This cover keeps spray off a drone's electronics and is lowered over four fitted arms, which are level 30 mm tubes on the diagonals, 31 mm above the deck, each sealed to the cover by a rubber boot. It presses on a 5 mm wide foam gasket, 212 by 202 mm outside, that must end 2 mm high, is held by M3 screws through the deck at 93 mm to each side and 34 mm fore and aft, and carries a 150 mm lid centred 70 mm above the deck, tilted 4.5 degrees up to the rear, with three M3 screws at 62 mm radius and a 22 mm nut pocket 54 mm behind the centre. The frame inside is 52 mm high with arm clamps reaching 104 mm from the centre, the flight controller on it reaches 70 mm above the deck within 41 mm of the centre, two beams on the deck, 12 mm high, 10 mm wide and 18 mm fore and aft of the centre, end 100 mm to each side, blade tips pass 140 mm from the centre at 85 mm height, and 150 covers are needed a year.

A hollow body with an inward flange suits rotational moulding. At 150 a year, one simple mould is easier to pay for than an injection tool. The material is PA6 with an even 3 mm shell, painted after its openings are routed.

The body is a rounded square about 220 mm wide. Toward each arm it is drawn out by up to 24 mm, which gives the boot a longer seat. The arm openings are 35 mm wide, so 2.5 mm is left round the tube for rubber. They are open below and widen downward by 6 degrees a side, because the cover comes down over arms already in place.

Routing the moulded floor leaves a 5 mm flange on the gasket and four ears, with 4 mm holes for threaded inserts. Between the two ears of each side the flange is narrowed to 4 mm, which clears the ends of the deck beams by 1.2 mm. At 5 mm it would clear them by only 0.2 mm, which is too little for a moulded and routed nylon part. The hatch has a radius of 56 mm, with a bay at the rear for the lid's nut. Three more insert holes surround it for the lid screws.

CAD program (FreeCAD, mm):

```python
"""Canopy. With its gasket, the four boots and the lid it shuts the electronics off from the spray.

Heights count from the ground, with the top of the deck at 335; seen from the front, x points to the right and y to the rear.
"""

import math
import FreeCAD as App
import Part
from FreeCAD import Vector

ARM_Z = 366  # centre line of a raised arm
HEADINGS = (45, 135, 225, 315)  # rear right, rear left, front left, front right
INSERT_D = 4
PLATE_Z = 332
LOWER_T = 3
DECK_Z = PLATE_Z + LOWER_T
SHELL = 3
ROW_POINTS = 96
CANOPY_ROWS = ((337, 106, 101, 3.3, 0), (339, 107.4, 103.8, 3.35, 0), (342, 108.8, 106.6, 3.4, 0), (346, 109.8, 108.7, 3.45, 0), (351, 110.3, 110, 3.5, 0),
               (358, 110.2, 110.2, 3.5, 0), (366, 109.4, 109.4, 3.5, 0), (373, 108, 108, 3.5, 0.05), (380, 106, 106, 3.4, 0.15), (386, 103, 103, 3.2, 0.3),
               (391, 99, 99, 3, 0.5), (396, 93, 93, 2.7, 0.75), (400, 87, 87, 2.4, 0.9), (403, 81, 81, 2.15, 1), (405, 76, 76, 2, 1))
RIM_Z, RIM_X, RIM_Y = CANOPY_ROWS[0][:3]
RIM_CORNER, RIM_ROUND, RIM_W = (94, 91), 60, 5  # the flange that presses on the gasket
RIM_SIDE_W = 4  # the flange between the two ears of each side, where it passes the ends of the deck beams
HORN_L, HORN_R, HORN_RISE, HORN_DROP, HORN_FADE = 24, 26, 1.2, 0.9, 10  # the flare round each arm
ARCH_W, ARCH_FLARE, ARCH_FROM, ARCH_SILL = 35, 6, 108, 328  # the canopy comes down over the arms, and a boot shuts each arch
RIM_EAR, RIM_EAR_AT, RIM_BLEND = 11, (93, 34), 3.5  # the canopy stands on the flanges of four inserts, which set the squeeze of its gasket
LID_Z, LID_SLOPE, LID_R, HATCH_R = 405, 4.5, 75, 56
LID_SCREW_R = 62
POST_Y = 54
POST_D = 24  # a post stands on the lid, and its nut sits in the lid's pocket


def polar(radius, angle):
    return radius * math.cos(math.radians(angle)), radius * math.sin(math.radians(angle))


def ring_of(radius, count, first=0):
    return [polar(radius, first + 360 * i / count) for i in range(count)]


def four(x, y):
    return [(x, y), (-x, y), (-x, -y), (x, -y)]


CANOPY_SCREWS = four(*RIM_EAR_AT)
LID = App.Placement(Vector(0, 0, LID_Z), App.Rotation(Vector(1, 0, 0), LID_SLOPE))
LID_SCREWS = ring_of(LID_SCREW_R, 3, -90)


def rounded_square(half_x, half_y, fullness, angle):
    c, s = polar(1, angle)
    return polar((abs(c / half_x) ** fullness + abs(s / half_y) ** fullness) ** (-1 / fullness), angle)


def canopy_row(z, half_x, half_y, fullness, slope):
    """Points round a rounded square, which is drawn out into a horn toward each arm."""
    points, height = [], (z - ARM_Z) / (HORN_RISE if z > ARM_Z else HORN_DROP)
    tilt = App.Placement(Vector(0, 0, z), App.Rotation(Vector(1, 0, 0), slope * LID_SLOPE))
    for step in range(ROW_POINTS):
        x, y = rounded_square(half_x, half_y, fullness, 360 * step / ROW_POINTS)
        off_axis = math.hypot((abs(x) - abs(y)) / math.sqrt(2), height)
        horn = HORN_L / math.sqrt(2) * math.exp(-(off_axis / HORN_R) ** 4) * min(1, (LID_Z - z) / HORN_FADE, (z - RIM_Z) / HORN_FADE)
        points.append(tilt.multVec(Vector(x + math.copysign(horn, x), y + math.copysign(horn, y), 0)))
    return points


def skin(rows):
    """A smooth solid through rings of points, each laid as four quarters."""
    def quarter(row, start, count=ROW_POINTS // 4):
        run = [row[(start + i) % ROW_POINTS] for i in range(-1, count + 2)]
        points = run[1:-1]
        slopes = [(b - a) * 0.5 for a, b in zip(run, run[2:])]
        # the end slopes stay, and the others settle where the curvature is continuous
        for _ in range(30):
            for i in range(1, count):
                slopes[i] = ((points[i + 1] - points[i - 1]) * 3 - slopes[i - 1] - slopes[i + 1]) * 0.25
        poles = [points[0], points[0] + slopes[0] * (1 / 3)]
        for i in range(1, count):
            poles.append(points[i] * 2 - points[i + 1] + (slopes[i] * 2 + slopes[i + 1]) * (1 / 3))
        poles += [points[-1] - slopes[-1] * (1 / 3), points[-1]]
        curve = Part.BSplineCurve()
        curve.buildFromPolesMultsKnots(poles, [4] + [1] * (count - 1) + [4], [float(i) for i in range(count + 1)], False, 3)
        return curve.toShape()
    wires = [Part.Wire([quarter(row, k * ROW_POINTS // 4) for k in range(4)]) for row in rows]
    return Part.makeLoft(wires, True, False, False, 8)


def canopy_body():
    return skin([canopy_row(*row) for row in CANOPY_ROWS])


def canopy_room():
    """The inside: one wall in from the outside, the floor and the seat of the lid."""
    rows, inside = [canopy_row(*row) for row in CANOPY_ROWS], []
    for below, row, above in zip([rows[0], *rows], rows, rows[1:]):
        inside.append([p - (row[(i + 1) % ROW_POINTS] - row[i - 1]).cross(above[i] - below[i]).normalize() * SHELL for i, p in enumerate(row)])
    floor = [a + (b - a) * ((RIM_Z + SHELL - a.z) / (b.z - a.z)) for a, b in zip(*inside[:2])]
    return skin([floor, *inside[2:], [LID.multVec(Vector(x, y, -SHELL)) for x, y in ring_of(LID_R, ROW_POINTS)]])


def rim(inset):
    """The bows of the canopy's rim: centre and radius of the right side, then of the rear side."""
    x, y = RIM_X - inset, RIM_Y - inset
    corner_x, corner_y = RIM_CORNER[0] * x / RIM_X, RIM_CORNER[1] * y / RIM_Y
    side_r = ((x - corner_x) ** 2 + corner_y ** 2) / (2 * (x - corner_x))
    rear_r = ((y - corner_y) ** 2 + corner_x ** 2) / (2 * (y - corner_y))
    return Vector(x - side_r, 0, 0), side_r, Vector(0, y - rear_r, 0), rear_r


def arc_middle(centre, start, end):
    return centre + (start + end - centre * 2).normalize() * (start - centre).Length


def floor_window():
    """What is cut from the floor of the canopy: it leaves the flange, and an ear for each screw."""
    def blend(centre, radius, flank, way):
        """The round between the flank of an ear and the side of the rim: its ends and its middle."""
        y = flank + way * RIM_BLEND
        middle = Vector(centre.x + math.sqrt((radius - RIM_BLEND) ** 2 - y ** 2), y, 0)
        on_flank = Vector(middle.x, flank, 0)
        on_rim = centre + (middle - centre) * (radius / (radius - RIM_BLEND))
        return on_flank, arc_middle(middle, on_flank, on_rim), on_rim

    ear_x, ear_y = RIM_EAR_AT
    low, high = ear_y - RIM_EAR / 2, ear_y + RIM_EAR / 2
    low_flank, low_middle, low_rim = blend(*rim(RIM_SIDE_W)[:2], low, -1)  # the steps in width fall inside the ears
    side, side_r, rear, rear_r = rim(RIM_W)
    high_flank, high_middle, high_rim = blend(side, side_r, high, 1)

    # the round corner touches both bows from inside
    corner_r = RIM_ROUND - RIM_W
    apart = (rear - side).Length
    along = (rear - side) * (1 / apart)
    reach = ((side_r - corner_r) ** 2 - (rear_r - corner_r) ** 2 + apart ** 2) / (2 * apart)
    corner = side + along * reach + Vector(-along.y, along.x, 0) * math.sqrt((side_r - corner_r) ** 2 - reach ** 2)
    on_side = side + (corner - side) * (side_r / (side_r - corner_r))
    on_rear = rear + (corner - rear) * (rear_r / (rear_r - corner_r))

    # ends of edges by turns with a point on the arc between them, or None for a line
    quarter = [low_rim, low_middle, low_flank, None,
               Vector(ear_x, low, 0), Vector(ear_x - RIM_EAR / 2, ear_y, 0), Vector(ear_x, high, 0), None,
               high_flank, high_middle, high_rim, arc_middle(side, high_rim, on_side),
               on_side, arc_middle(corner, on_side, on_rear), on_rear]

    def flipped(x, y):
        return [None if p is None else Vector(x * p.x, y * p.y, 0) for p in quarter]

    half_x, half_y = RIM_X - RIM_SIDE_W, RIM_Y - RIM_W
    path = [*quarter, Vector(0, half_y, 0), *reversed(flipped(-1, 1)), Vector(-half_x, 0, 0),
            *flipped(-1, -1), Vector(0, -half_y, 0), *reversed(flipped(1, -1)), Vector(half_x, 0, 0)]
    edges = []
    for i in range(0, len(path), 2):
        start, middle, end = path[i], path[i + 1], path[(i + 2) % len(path)]
        edge = Part.LineSegment(start, end) if middle is None else Part.Arc(start, middle, end)
        edges.append(edge.toShape())
    return Part.Face(Part.Wire(edges))


def arch(reach):
    """The opening for an arm, at a reach along x: round above, and widening down past the rim."""
    (y, z), sill = polar(ARCH_W / 2, ARCH_FLARE), ARCH_SILL - ARM_Z
    foot = y + (z - sill) * math.tan(math.radians(ARCH_FLARE))
    right, left = Vector(reach, y, ARM_Z + z), Vector(reach, -y, ARM_Z + z)
    top = Part.Arc(right, Vector(reach, 0, ARM_Z + ARCH_W / 2), left).toShape()
    legs = Part.makePolygon([left, Vector(reach, -foot, ARCH_SILL), Vector(reach, foot, ARCH_SILL), right])
    return Part.Face(Part.Wire([top, *legs.Edges]))


def hatch():
    """The opening under the lid, with room for the nut of the post."""
    nut_r = POST_D / 2 + 1
    y = (HATCH_R ** 2 - nut_r ** 2 + POST_Y ** 2) / (2 * POST_Y)
    x = math.sqrt(HATCH_R ** 2 - y ** 2)
    right, left = Vector(x, y, 0), Vector(-x, y, 0)
    return Part.Face(Part.Wire([Part.Arc(right, Vector(0, -HATCH_R, 0), left).toShape(),
                                Part.Arc(left, Vector(0, POST_Y + nut_r, 0), right).toShape()]))


ARCH_L = 2 * HORN_R

canopy = canopy_body().cut(canopy_room())

floor_h = RIM_Z + SHELL + 1 - DECK_Z
canopy = canopy.cut(floor_window().translated(Vector(0, 0, DECK_Z)).extrude(Vector(0, 0, floor_h)))
for x, y in CANOPY_SCREWS:
    canopy = canopy.cut(Part.makeCylinder(INSERT_D / 2, floor_h, Vector(x, y, DECK_Z)))

lid_h = SHELL + 1
lid_cuts = [hatch().translated(Vector(0, 0, -lid_h)).extrude(Vector(0, 0, 2 * lid_h))]
lid_cuts += [Part.makeCylinder(INSERT_D / 2, 2 * lid_h, Vector(x, y, -lid_h)) for x, y in LID_SCREWS]
for tool in lid_cuts:
    canopy = canopy.cut(tool.transformed(LID.toMatrix()))

opening = arch(ARCH_FROM).extrude(Vector(ARCH_L, 0, 0))
for heading in HEADINGS:
    canopy = canopy.cut(opening.rotated(Vector(0, 0, 0), Vector(0, 0, 1), heading))

result = canopy
Part.show(result)
```
